- One of two parallel plates between which a robot gripper's links swing. The plates face each other across a gap of 15 mm.
- Datum: the wrist's front face (x, forward) and the roll axis (y, to either side), in mm.
- Four link pivots: (42, ±54) and (54, ±32). Each is a shoulder screw of 6 mm that comes through the other plate. Its shoulder ends on this part, and an M5 end, 9.5 mm long, follows. The first 2.4 mm of that end is a neck without thread.
- The pivots must line up with those of the other plate, or the fingers bind.
- A hub at the rear is held by M5 screws at (32, ±24), a cross piece at the front by M4 screws at (86, ±8.5). All come from the other plate's side.
- Each pivot takes up to 1,800 N, shared by both plates.
- 20 a year.

Every screw arrives from the other side, so this plate is the nut for all eight: M5 at the pivots and the hub, M4 at the cross piece. The pivots' 9.5 mm ends set the thickness at 10 mm. Behind the neck 7.1 mm of thread bears on the plate. Half of 1,800 N on a 5 mm thread over 7.1 mm is 25 MPa, so 6061-T6 serves without inserts.

The outline is laser cut. It is 128 mm wide at the outer pivots, with 10 mm from their centres to the side edge, and tapers to 28 mm at the front edge. A window of 43 x 28 mm opens the middle.

A laser is not accurate enough for the pivots. I drill them with both plates clamped together in one jig, and tap these threads through the other plate's reamed holes before parting them. The two plates then stay a pair.

The model, in CadQuery:

```python
"""Lower palm."""

import cadquery as cq

PALM_T = 10
PALM = ((24, 38), (32, 64, 6), (50, 64, 8), (68, 32, 10), (92, 14, 4))
PALM_WINDOW = (33, 76, 14)
PALM_SCREW = (32, 24)
BRIDGE_SCREW = (86, 8.5)
OUTER_PIVOT, INNER_PIVOT = (42, 54), (54, 32)
SIDES = {-1: "left", 1: "right"}


def both(points):
    return [(p[0], side * p[1]) for p in points for side in SIDES]


def mirrored(points):
    return [(p[0], -p[1]) for p in points] + [(p[0], p[1]) for p in points[::-1]]


pin = 5
hub = 5
bridge = 4

plate = cq.Workplane("XY").polyline(mirrored(PALM)).close().extrude(PALM_T)
for x, y, r in PALM[1:]:
    plate = (
        plate.edges("|Z")
        .filter(lambda e: abs(e.Center().x - x) < 0.01 and abs(abs(e.Center().y) - y) < 0.01)
        .fillet(r)
    )

x0, x1, half_width = PALM_WINDOW
window = (
    cq.Workplane("XY")
    .box(x1 - x0, 2 * half_width, PALM_T, centered=(False, True, False))
    .edges("|Z")
    .fillet(6)
    .translate((x0, 0, 0))
)

plate = (
    plate.cut(window)
    .faces(">Z")
    .workplane(origin=(0, 0, PALM_T))
    .pushPoints(both([OUTER_PIVOT, INNER_PIVOT]))
    .hole(pin)
    .pushPoints(both([PALM_SCREW]))
    .hole(hub)
    .pushPoints(both([BRIDGE_SCREW]))
    .hole(bridge)
)

result = plate
```
